A safety scanner hangs on the fork side of a truck's 15 mm steel cross plate, and I need the spacer that goes between them.

Take the middle of the lower two screws as datum. The scanner has M5 threads 25 mm each side, at 0 and 35 mm height, and the plate has matching clearance holes. A plug block with two sockets stands out 30 mm from the scanner's back, and its ends must not pass the plate's far face. It comes through a window in the plate that is 30 mm wide, from 30 to 80 mm high. The scanner's back is 102 mm wide and reaches from -13 to 77 mm.

It weighs 1.2 kg. The truck runs over floor joints, and the scanner's aim must not shift. Quantity: 60 a year.

The plug block is 30 mm long and the plate 15 mm thick, so the spacer is 15 mm thick and the sockets end flush with the plate's far face.

It is one flat piece of S355, with its outline laser-cut and its four screw holes drilled, as 5.5 mm is too narrow to laser cleanly through 15 mm. Solid steel under all four screws does not creep, so the screws keep their tension and the scanner its aim. Four loose sleeves would do the same job but are awkward to hold during fitting.

The outline is 84 mm wide and runs from -15 to 83 mm, close to the scanner's back. The screw holes are 5.5 mm. A slot 30 mm wide matches the plate's window. It is open at the top, because closing it would leave a strip of only 3 mm above the window. The two arms beside it are 27 mm wide and carry the upper screws. Outer corners are rounded to 6 mm.

The model, in CadQuery:

```python
"""Scanner pad.

x runs across, y up and z through the thickness, in mm; the middle of the lower two screws is at x = 0, y = 155.
"""

import cadquery as cq

CLEAR = {3: 3.4, 4: 4.5, 5: 5.5, 6: 6.6, 8: 9, 10: 11, 12: 13.5, 16: 17.5}
SCANNER_Z = 80
SCANNER_SCREWS = [(x, z) for x in (-25, 25) for z in (75, 110)]
SCANNER_PLUG_Z = 130
SCANNER_WINDOW = (30, 50)
SCANNER_PAD_T = 15

REAR_SCANNER_SCREWS = [(x, z + SCANNER_Z) for x, z in SCANNER_SCREWS]

x = SCANNER_WINDOW[0] / 2
z = SCANNER_Z + SCANNER_PLUG_Z - SCANNER_WINDOW[1] / 2
bottom, top = SCANNER_Z + 60, SCANNER_Z + 158

result = (
    cq.Workplane("XY")
    .polyline([(42, bottom), (42, top), (x, top), (x, z), (-x, z), (-x, top), (-42, top), (-42, bottom)])
    .close()
    .extrude(SCANNER_PAD_T)
    .edges("<X or >X")
    .edges("|Z")
    .fillet(6)
    .edges("|Z")
    .edges(cq.selectors.BoxSelector((-x - 1, z - 1, -1), (x + 1, top + 1, SCANNER_PAD_T + 1)))
    .fillet(4)
    .faces(">Z")
    .workplane(origin=(0, 0, 0))
    .pushPoints(REAR_SCANNER_SCREWS)
    .hole(CLEAR[5])
)
```
